This steelwork joins a weight bench's backrest pad to its hinge and strut. Datum: hinge axis; x along the pad, z toward the user.
- Pad underside at z = −27, from x = 35 to 960; M8 threads at x = 137 and 807, y = ±32.
- Hinge and strut pivot, at x = 298, z = −75: M10 bolts, each clamping a 124.4 mm shaft between your sides.
- At the hinge, a 120 mm wide seat bracket turns inside yours. Next to the pads, nothing may rise above z = 15.
- When flat, a 92 mm wide bumper supports it from x = 883, at z = −32; the bumper's 100 mm plate starts at 876.
- A 5 mm plate, 125 mm wide, will be welded in from x = 360 to 780, underside at z = −64.

Load: 3.8 kN square to the pad, normally at its middle, at worst at the upper threads. The brake folds no channel deeper than wide. Make 2,000 a year.

One channel folded from 5 mm plate gives a web for the pad and two sides for the pivots. It is 135 mm wide, so its sides stand 125 mm apart. That clears the seat bracket, and the bolts draw the sides onto the shafts.

The sides are 67 mm deep at the strut pivot. With the load at the upper threads, that section sees 3,800 × 509 / 9,110 = 212 MPa. Mild steel yields at 235, so I use S355, folded to a 9.5 mm inside radius. Beyond the pivot the sides taper to 42 mm, where the welded plate closes a box.

At the hinge each side narrows to an ear of 13 mm radius, which stays within the height limit. The web starts only at x = 120, behind round 14 mm reliefs, to keep the fold clear of the loaded ears.

Pivot holes are 10.3 mm, a close fit on the bolts, and pad holes 9 mm. The piece is laser cut, folded, and powder coated after welding.

The part in CadQuery (millimetres):

```python
"""Back carrier."""

from math import acos, atan2, cos, degrees, dist, hypot, radians, sin, sqrt
import cadquery as cq

PLATE = 5
S355_BEND = 9.5
M8_CLEAR = 9
M10_CLOSE = 10.3
HINGE_Z = 417
PAD_TOP = 450
PAD = 60
BACK_SCREWS = (137, 807)
PAD_SCREW_Y = 32
BACK_WIDTH = 135
WEB = PAD_TOP - PAD - HINGE_Z
EAR_R, CARRIER_DEPTH, CARRIER_WAIST_R, BACK_SLIM = 13, -94, 80, -69
BACK_THROAT = (34, -34, 24)
BACK_FOLD = 120
RELIEF = 14
BACK_HEEL = [(-EAR_R, -46), (-3, -68), (32, CARRIER_DEPTH)]
BACK_EDGE = [(319, CARRIER_DEPTH), (407, BACK_SLIM), (840, BACK_SLIM), (933, -56)]
BACK_PIVOT = (298, -75)
SIDES = (-1, 1)


def polar(centre, r, angle):
    return centre[0] + r * cos(radians(angle)), centre[1] + r * sin(radians(angle))


def tangent(point, r, side):
    """Where a line from the point touches a circle about the origin."""
    return polar((0, 0), r, degrees(atan2(point[1], point[0]) + side * acos(r / hypot(*point[:2]))))


def round_corners(plate, r, *points):
    """Round the plate's corners that stand at the given (x, z) points."""
    return (
        plate.edges("|Y")
        .filter(lambda e: any(dist((e.Center().x, e.Center().z), p) < 0.01 for p in points))
        .fillet(r)
    )


def carrier_side(heel, edge, throat, width, fold, bend, pivot, hinge_hole):
    """One side of a carrier; its ear tapers up to the hinge in the gap between the pads."""
    end, root, shoulder = edge[-1][0], WEB - bend - PLATE, throat[1]
    side = (
        cq.Workplane("XZ", origin=(0, width / 2, 0))
        .moveTo(end, root)
        .lineTo(fold, root)
        .threePointArc((fold - RELIEF / 2, root - RELIEF / 2), (fold - RELIEF, root))
        .lineTo(fold - RELIEF, shoulder)
        .lineTo(*throat[:2])
        .lineTo(*tangent(throat, EAR_R, 1))
        .threePointArc((0, EAR_R), tangent(heel[0], EAR_R, -1))
        .polyline([*heel, *edge], includeCurrent=True)
        .close()
        .pushPoints([(0, 0)])
        .circle(hinge_hole / 2)
        .pushPoints([pivot])
        .circle(M10_CLOSE / 2)
        .extrude(PLATE)
    )
    side = round_corners(side, 8, *heel, edge[0], edge[-1])
    side = round_corners(side, CARRIER_WAIST_R, *edge[1:-1])
    return round_corners(side, throat[2], throat[:2])


def channel_web(width, top, start, end, bend):
    """The web of a folded U with its two bends; its outer face is at z = top."""
    outer = bend + PLATE
    root = top - outer
    y = width / 2 - outer
    k = sqrt(0.5)
    return (
        cq.Workplane("YZ", origin=(start, 0, 0))
        .moveTo(-width / 2, root)
        .threePointArc((-y - outer * k, root + outer * k), (-y, top))
        .lineTo(y, top)
        .threePointArc((y + outer * k, root + outer * k), (width / 2, root))
        .lineTo(width / 2 - PLATE, root)
        .threePointArc((y + bend * k, root + bend * k), (y, top - PLATE))
        .lineTo(-y, top - PLATE)
        .threePointArc((-y - bend * k, root + bend * k), (PLATE - width / 2, root))
        .close()
        .extrude(end - start)
    )


side = carrier_side(BACK_HEEL, BACK_EDGE, BACK_THROAT, BACK_WIDTH, BACK_FOLD, S355_BEND, BACK_PIVOT, M10_CLOSE)
web = channel_web(BACK_WIDTH, WEB, BACK_FOLD, BACK_EDGE[-1][0], S355_BEND)
screw_holes = (
    cq.Workplane("XY", origin=(0, 0, WEB))
    .pushPoints([(x, s * PAD_SCREW_Y) for x in BACK_SCREWS for s in SIDES])
    .circle(M8_CLEAR / 2)
    .extrude(-PLATE)
)

result = web.union(side).union(side.mirror("XZ")).cut(screw_holes)
```
